Needed: a closure for each end of a cylinder's carriage table. It holds a wiper and keeps a thin steel cover band down where the band starts to rise into the table. In mm: x outward from the table's end, z up from the barrel's top.

- Table end: recess 38 wide and 1.2 deep, up to z 16.1. Behind it is a guide 21 wide, z 10.8 to 13.6, with an 8 mm hole through its roof at x -6.2. Below the guide, a band tunnel 17.6 wide, up to z 9.6. The floor between the two, 1.2 thick, has a slot 4.8 wide along its middle.
- Band: 16 wide, its top at z -0.15. It rises on an 80 radius that starts at x 5.5.
- Wiper: a strip 37.7 long and 1.3 thick, its top at z 8, its lip leaning outward to x 1.2.
- At the end of the stroke, the next fixed part is at x 6.9.
- It must come off for service and go back on.

6,000 a year.

The table already has a guide and a hole, so a moulded snap fit needs no screws. Acetal suits it: it springs, and it can rub on the steel band.

A tang, 20 mm long and 20.4 mm wide, slides into the guide. Its middle is a latch 1.5 mm thick with a 0.8 mm barb that rises into the hole; pressing the barb down frees the piece. The latch bends over about 12.5 mm, so its strain is 1.5 x 1.5 x 0.8 / 12.5², about 1.2%.

In front, a flange fills the table's recess and a bevelled pad stands out 2 mm, well short of the 6.9 mm available. Behind the pad is a shoe, 10 mm wide, whose sole is 0.4 mm above the flat band. By there the band has risen about that much, so the shoe keeps it down.

Behind the pad, a 1.2 mm gap to the shoe and the table's end face squeezes the 1.3 mm wiper and holds it without glue.

CAD program (build123d, mm):

```python
"""End piece."""

from math import radians, tan
from build123d import *

LOAD_FACE_Z = 62.1
OUTER_BAND_T = 0.15  # hard-rolled, and so magnetic; 190 MPa in its bow
BARREL_TOP_Z = 45
BAND_BED_Z = BARREL_TOP_Z - 0.3
BAND_TOP_Z = BAND_BED_Z + OUTER_BAND_T
TABLE_W = 40
LATCH_HOLE_D, LATCH_FROM_END = 8, 6.2
RIM, REBATE, REBATE_R = 1, 1.2, 2.1  # the end piece's flange lies flush in the table's end
GUIDE_W, GUIDE_Z, ROOF_Z = 21, 55.8, 58.6  # for the end pieces
DRAFT = 0.6
PAD_T, PAD_W, PAD_BEVEL = 2, 31.5, 1.7
PAD_Z = 0.9
SHOE_W, SHOE_T, SHOE_TOP, SHOE_GAP = 10, 1.2, 9.2, 0.4  # holds the outer band down where its bow begins
TANG_L, TANG_PLAY, TANG_WINDOW_W, LATCH_L, LATCH_T = 20, 0.15, 10.6, 17, 1.5
BARB_H, BARB_RAMP, BARB_PLAY = 0.8, 3.5, 0.3
TANG_W = GUIDE_W - 4 * TANG_PLAY
FLANGE_W = TABLE_W - 2 * (RIM + TANG_PLAY)
WIPER_ROOT = 2.2
WIPER_TOP = 8
STANDING = (Align.CENTER, Align.CENTER, Align.MIN)


def outline(corners):
    """A closed sketch through corners (u, v, radius)."""
    with BuildSketch() as sketch:
        Polygon(*[(u, v) for u, v, _ in corners], align=None)
        for u, v, radius in corners:
            if radius:
                fillet(sketch.vertices().sort_by_distance((u, v, 0))[0], radius)
    face = sketch.face()
    return Sketch([face if face.normal_at().Z > 0 else -face])


def symmetric(half):
    """The corners of a half section, followed by their mirror images."""
    return [*half, *[(-u, v, radius) for u, v, radius in reversed(half)]]


def pad_back():
    """Corners (x, z) of the end piece's pad, where it hoods the wiper."""
    return [(0, WIPER_TOP, 0), (tan(radians(DRAFT)) * (WIPER_TOP - WIPER_ROOT), WIPER_ROOT, 0), (WIPER_ROOT - PAD_Z, PAD_Z, 0)]


top = LOAD_FACE_Z - RIM - TANG_PLAY - BARREL_TOP_Z
tang_z, tang_top = GUIDE_Z - BARREL_TOP_Z + TANG_PLAY, ROOF_Z - BARREL_TOP_Z - TANG_PLAY
barb_r, slope, sole = LATCH_HOLE_D / 2 - BARB_PLAY, tan(radians(DRAFT)), BAND_TOP_Z + SHOE_GAP - BARREL_TOP_Z
side_view = [(PAD_T, PAD_Z, 0), (PAD_T, top, 0), (slope * (top - tang_top) - REBATE, top, 0), (-REBATE, tang_top, 0), (-REBATE, SHOE_TOP, 0),
             (-REBATE - SHOE_T, SHOE_TOP, 0), (slope * SHOE_TOP - REBATE - SHOE_T, sole, 0.4), (-slope * WIPER_TOP - REBATE, sole, 0.4),
             (-REBATE, WIPER_TOP, 0), *pad_back()]
with BuildPart() as piece:
    extrude(Plane.YZ * outline(symmetric([(FLANGE_W / 2, WIPER_TOP, 0), (FLANGE_W / 2, top, REBATE_R)])), amount=-REBATE)
    loft([Plane.YZ.offset(x) * outline(symmetric([(PAD_W / 2 - inset, PAD_Z, 0), (PAD_W / 2 - inset, top - inset, 0)]))
          for x, inset in ((0, 0), (PAD_T, PAD_BEVEL))])
    # The shoe; the wiper stands in the slot between it and the pad
    extrude(Plane.YZ.offset(-REBATE) * outline(symmetric([(SHOE_W / 2 - slope * SHOE_TOP, sole, 0.4), (SHOE_W / 2, SHOE_TOP, 0)])), amount=-SHOE_T)
    extrude(Plane.XZ * outline(side_view), amount=TABLE_W, both=True, mode=Mode.INTERSECT)
    # Tang in the table's guide, with a latch that snaps into the table's hole
    with BuildSketch(Plane.XY.offset(tang_z)):
        add(outline([(x, y, r) for y, x, r in symmetric([(TANG_W / 2, -REBATE, 0), (TANG_W / 2, -TANG_L, 2)])]))
        RectangleRounded(2 * LATCH_L, TANG_WINDOW_W, 0.6, mode=Mode.SUBTRACT)
    extrude(amount=tang_top - tang_z)
    with BuildSketch(Plane.XY.offset(tang_top - LATCH_T)) as latch:
        with Locations((-LATCH_FROM_END, 0)):
            Circle(barb_r)
            Rectangle(TANG_L - LATCH_FROM_END, 2 * barb_r, align=(Align.MAX, Align.CENTER))
        with Locations((-LATCH_L, 0)):
            Rectangle(TANG_L - LATCH_L, TANG_WINDOW_W, align=(Align.MAX, Align.CENTER))
        fillet([latch.vertices().sort_by_distance((-LATCH_L, y, 0))[0] for y in (-barb_r, barb_r)], 0.6)
    extrude(amount=LATCH_T)
    with BuildPart():  # the barb, with its lead-in
        with Locations((-LATCH_FROM_END, 0, tang_top)):
            Cylinder(barb_r, BARB_H, align=STANDING)
        split(bisect_by=Plane((-LATCH_FROM_END - BARB_RAMP / 2, 0, tang_top), z_dir=(BARB_H, 0, -BARB_RAMP)))

result = piece.part
```
